- Carries one side handle of a large cooking pot and ties it to the pot's wall. Two are fitted to each pot: 40,000 a year.
- Datum: the pot's axis, at the handle's middle height.
- Pot side: a steel bracket 66 mm wide with a curved face of radius 185. It bends outwards from 15 mm above the datum. Three 8 mm aluminium rivets, 7 mm below the datum at -6, 0 and 6 degrees, pass through both and are closed on this part.
- Handle side: two blind slots, open towards the pot, with outer walls 110 mm apart. They end 233.8 mm from the axis, where they are 24.9 mm high and 4.8 mm wide, and widen by 1 degree a side towards the pot.
- An M4 screw enters each slot from outside, 226 mm from the axis.
- Load: 300 N upwards on the handle, 234 mm from the axis.
- Hot, wet and washed daily.

One strip pressed to a U does the whole job: its back follows the bracket and its two legs fill the handle's slots. Stainless 304 stands the washing and gives the soft rivets a hard face to close on.

The strip is 4 mm thick, enough to tap M4 straight into the legs, so no loose nuts are needed. Strength is checked where the strip twists between leg and rivets. There 150 N on a 53 mm lever gives 3 × 7,950 / (26 × 4²) = 57 MPa in shear, about half of what 304 stands.

The legs are 26 mm high and taper by 1 degree to match the slots, with 0.5 mm of play in height. They stop 0.8 mm short of the slots' ends. The top edge, 13 mm above the datum, stays below the bracket's bend. Round the rivets the back reaches down to 19.5 mm, which leaves 8.4 mm of metal below the holes.

CAD program (FreeCAD, mm):

```python
"""Handle support."""

import math
import FreeCAD as App
import Part
from FreeCAD import Vector

POT_R = 180
RIVET_DROP = 7
RIVET_ANGLES = (-6, 0, 6)
RIVET_HOLE = 8.2
BRACKET_T = 5
HANDLE_X = 226
ARM_L = 39
SUPPORT_T, SUPPORT_H, SUPPORT_W, SUPPORT_BEND = 4, 26, 110, 5
TAB_Z, TAB_W = -19.5, 64  # the support's back is deeper at the rivets
LEG_PAST = 7
LEG_TAPER = 1
SCREW_D = 4


def tan(degrees):
    return math.tan(math.radians(degrees))


SUPPORT_R = POT_R + BRACKET_T


def prism(points, direction):
    """Solid of a closed polygon extruded along direction."""
    return Part.Face(Part.makePolygon(points + points[:1])).extrude(direction)


def support_plan(inset):
    """Block of what lies inside the support's outer face (inset 0) or its inner face."""
    r, y, end = SUPPORT_R + inset, SUPPORT_W / 2 - inset, HANDLE_X + 100
    x = math.sqrt(r**2 - y**2)
    z = -SUPPORT_H
    a, b, c, d = Vector(end, -y, z), Vector(x, -y, z), Vector(x, y, z), Vector(end, y, z)
    wire = Part.Wire([
        Part.LineSegment(a, b).toShape(),
        Part.Arc(b, Vector(r, 0, z), c).toShape(),
        Part.LineSegment(c, d).toShape(),
        Part.LineSegment(d, a).toShape(),
    ])
    block = Part.Face(wire).extrude(Vector(0, 0, 2 * SUPPORT_H))
    corners = [e for e in block.Edges if e.BoundBox.ZLength > SUPPORT_H and e.BoundBox.XMax < r]
    return block.makeFillet(SUPPORT_BEND + SUPPORT_T - inset, corners)


def leg_half(x):
    """Half the height of a support's leg at x from the screw; it tapers with the slot that it fits."""
    return SUPPORT_H / 2 - (x + ARM_L) * tan(LEG_TAPER)


root, tip, half = SUPPORT_R + SUPPORT_T + 1, HANDLE_X + LEG_PAST, SUPPORT_H / 2

side_points = [
    (0, TAB_Z), (root, TAB_Z), (root, -half), (tip, -leg_half(LEG_PAST)),
    (tip, leg_half(LEG_PAST)), (root, half), (0, half),
]
side = prism([Vector(x, -SUPPORT_W, z) for x, z in side_points], Vector(0, 2 * SUPPORT_W, 0))
tip_edges = [e for e in side.Edges if e.BoundBox.YLength > SUPPORT_W and e.BoundBox.XMin > HANDLE_X]
side = side.makeFillet(SUPPORT_T, tip_edges)

# the tab's flanks slope at 45 degrees
tab_top = TAB_W / 2 - half - TAB_Z
front_points = [
    (-SUPPORT_W, -half), (-tab_top, -half), (-TAB_W / 2, TAB_Z), (TAB_W / 2, TAB_Z),
    (tab_top, -half), (SUPPORT_W, -half), (SUPPORT_W, 2 * SUPPORT_H), (-SUPPORT_W, 2 * SUPPORT_H),
]
front = prism([Vector(0, y, z) for y, z in front_points], Vector(2 * tip, 0, 0))

support = support_plan(0).cut(support_plan(SUPPORT_T)).common(side).common(front)

rivet = Part.makeCylinder(
    RIVET_HOLE / 2, 4 * SUPPORT_T, Vector(SUPPORT_R - 2 * SUPPORT_T, 0, -RIVET_DROP), Vector(1, 0, 0)
)
for a in RIVET_ANGLES:
    support = support.cut(rivet.rotated(Vector(0, 0, 0), Vector(0, 0, 1), a))

screw = Part.makeCylinder(SCREW_D / 2, 2 * SUPPORT_W, Vector(HANDLE_X, -SUPPORT_W, 0), Vector(0, 1, 0))
result = support.cut(screw)
Part.show(result)
```
